Each end of a gantry's bridge needs a lid that keeps chips off the end of its gear rack. Two posts carry it, 75 mm to each side of their midpoint along the bridge, on a line 24 mm forward of the bridge's centre; M8 screws go down through them, under a clamping strip 24 mm wide. Measured from the posts' tops, the rack ends 11 mm below. The bridge's back is 60 mm behind its centre. In front stands an upright guard that reaches 132 mm forward, with its top edge 3 mm below the posts' tops; the lid should overlap it. Toward mid-bridge, the carriage can come within 145 mm of the posts' midpoint; at one end of the bridge its cable arm reaches further and passes over the lid, 26 mm above the posts' tops. A hand may lean on the front edge with 150 N. 24 a year.

This is a cover, so I bend it from 2 mm DC01 sheet and let its lips do the stiffening.

It is 270 mm long, 135 to each side of the midpoint, which leaves 10 mm to the carriage at its very furthest; the cable arm passes 24 mm above the sheet. Across the bridge it runs from 64 mm behind the centre to 136 in front. The front lip's inner face is at 134 mm, so it passes the guard with 2 mm to spare, and it hangs 20 mm below the posts' tops, 17 mm over the guard's edge. Chips that slide off the lid land outside. The rear lip hangs 40 mm down and shields the rack from behind.

A hand on the front edge presses 100 mm beyond the clamping strip: 150 N x 100 mm over 180 mm³ is 83 MPa, which the sheet takes without staying bent. Two 9 mm holes for the screws are all it needs besides.

The part in OpenSCAD (millimetres):

```openscad
// Bridge hood: x runs forward from the bridge's centre, y up from the posts' tops, and z along the bridge from the posts' midpoint.

$fn = 96;
eps = 0.01;

COVER_T = 2;
GUARD_SCREW = 75;
HOOD_X = [-63, 135];
HOOD_W = 270;
HOOD_LIPS = [40, 20];
HOOD_SCREW_X = 24;
CLEAR_8 = 9;

// Points of an arc about c, from angle a to angle b.
function arc(c, r, a, b, n = $fn / 4) =
    [for (i = [0 : n]) let (w = a + (b - a) * i / n) c + r * [cos(w), sin(w)]];

// Section of the sheet, bent with its thickness as the inside radius.
module hood_section(t) {
    back = [HOOD_X[0] + 1.5 * t, -t];
    front = [HOOD_X[1] - 1.5 * t, -t];

    polygon(concat(
        [[HOOD_X[0] - t / 2, -HOOD_LIPS[0]]],
        arc(back, 2 * t, 180, 90),
        arc(front, 2 * t, 90, 0),
        [[HOOD_X[1] + t / 2, -HOOD_LIPS[1]],
         [HOOD_X[1] - t / 2, -HOOD_LIPS[1]]],
        arc(front, t, 0, 90),
        arc(back, t, 90, 180),
        [[HOOD_X[0] + t / 2, -HOOD_LIPS[0]]]
    ));
}

difference() {
    linear_extrude(height = HOOD_W, center = true)
        hood_section(COVER_T);

    for (z = [-GUARD_SCREW, GUARD_SCREW])
        translate([HOOD_SCREW_X, -eps, z])
            rotate([-90, 0, 0])
                cylinder(d = CLEAR_8, h = COVER_T + 2 * eps);
}
```
